Please design the arm that holds a flipper's small end wheels at their distance from the main axis. It lies in the middle of the flipper's track, in a 10 mm gap between paired wheels.

Take the main axis as datum. There the arm is driven by a 40 mm steel flange with a 17 mm spigot and four tapped M5 holes on a 30 mm circle. The end wheels are clamped by an M6 bolt, nominally at 247 mm. It must shift at least from 243 to 250 mm to tension the track.

The track's inner lugs are 8 mm wide. Their tips run round the main axis at 69.9 mm radius and round the end axis at 34 mm, with straight runs between. The drive gives up to 60 N m. Stair edges press on the runs, and mud gets everywhere. Yearly need: 80.

The gap decides the thickness: 6 mm of plate leaves 2 mm on each side for mud and sway. A flat 6061-T6 plate can be laser-cut in one pass, with the 17 mm pilot and the four countersinks finished afterwards and the edges tumbled.

The outline follows the track. Its long edges lie about 1.4 mm inside the lug tips, so a run pushed in by a stair edge comes to rest on the frame.

At 60 N m the end bolt sees 60 / 0.247 = 243 N. Near the start of the side windows the outer strips are at least 9.3 mm wide and see under 7 MPa of direct stress, so five windows can take out weight. The drive's four screws carry 60 / (4 x 0.015) = 1000 N each.

A slot 6.6 mm wide and 16 mm long lets the end bolt travel from 242 to 251 mm.

The model, in build123d:

```python
"""Flipper frame."""

import math
from build123d import *

UP = (0, 0, 1)
CLEAR = {2.5: 2.9, 3: 3.4, 4: 4.5, 5: 5.5, 6: 6.6}
SUNK_HEAD = 2.24  # ISO 10642, times the thread
TOOTH_PITCH = 12.5
WHEEL_TEETH = 40
TIP_TEETH = 22
FLIPPER_TEETH = 71
WHEEL_R, TIP_R = (teeth * TOOTH_PITCH / math.tau for teeth in (WHEEL_TEETH, TIP_TEETH))
STRAIGHT = (FLIPPER_TEETH - (WHEEL_TEETH + TIP_TEETH) / 2) * TOOTH_PITCH / 2
FLIPPER_L = STRAIGHT - (WHEEL_R - TIP_R) ** 2 / (2 * STRAIGHT)
FRAME_T = 6
FRAME_PCD = 30


def ring(pcd, count, z, start=0, centre=(0, 0)):
    """The points of a bolt circle."""
    turns = [math.radians(start + 360 * k / count) for k in range(count)]
    return [(centre[0] + pcd / 2 * math.cos(t), centre[1] + pcd / 2 * math.sin(t), z) for t in turns]


def facing(points, way):
    return [Location(Plane(p, z_dir=way)) for p in points]


def drill(points, way, d, depth):
    """Holes into the face that looks along way."""
    with Locations(*facing(points, way)):
        Cylinder(d / 2, depth, align=(Align.CENTER, Align.CENTER, Align.MAX), mode=Mode.SUBTRACT)


def cone(points, way, mouth, d):
    with Locations(*facing(points, way)):
        Cone(d / 2, mouth / 2, (mouth - d) / 2, align=(Align.CENTER, Align.CENTER, Align.MAX), mode=Mode.SUBTRACT)


def countersink(points, way, size, depth):
    drill(points, way, CLEAR[size], depth)
    cone(points, way, SUNK_HEAD * size, CLEAR[size])


def wrap(*circles):
    """The face inside a band laid anticlockwise round circles (x, y, radius)."""
    normals = []
    for (x, y, r), (u, v, s) in zip(circles, circles[1:] + circles[:1]):
        normals.append(math.atan2(v - y, u - x) - math.acos((r - s) / math.hypot(u - x, v - y)))
    rim = lambda c, t: (c[0] + c[2] * math.cos(t), c[1] + c[2] * math.sin(t))
    edges = []
    for k, circle in enumerate(circles):
        start, end = normals[k - 1], normals[k]
        edges.append(Edge.make_three_point_arc(rim(circle, start), rim(circle, start + (end - start) % math.tau / 2), rim(circle, end)))
        edges.append(Edge.make_line(rim(circle, end), rim(circles[(k + 1) % len(circles)], end)))
    return Face(Wire(edges))


FRAME_PILOT = 17

with BuildPart() as frame:
    with BuildSketch():
        add(wrap((0, 0, 28), (62, -54, 6), (200, -34, 6), (FLIPPER_L + 4, 0, 14), (200, 34, 6), (62, 54, 6)))
        for side in (-1, 1):
            window = [(89, side * 26, 3), (176, side * 25, 2), (176, side * 30, 2), (87, side * 44, 3)]
            add(wrap(*window[::side]), mode=Mode.SUBTRACT)
        for start, end in ((62, 90), (100, 143), (161, 205)):
            with Locations(((start + end) / 2, 0)):
                RectangleRounded(end - start, 16, 3, mode=Mode.SUBTRACT)
        with Locations((FLIPPER_L - 1, 0)):
            SlotOverall(16, CLEAR[6], mode=Mode.SUBTRACT)  # the tip wheels' bolt slides here to tighten the track
    extrude(amount=FRAME_T)
    drill([(0, 0, FRAME_T)], UP, FRAME_PILOT, FRAME_T)
    countersink(ring(FRAME_PCD, 4, FRAME_T, 45), UP, 5, FRAME_T)

result = frame.part
```
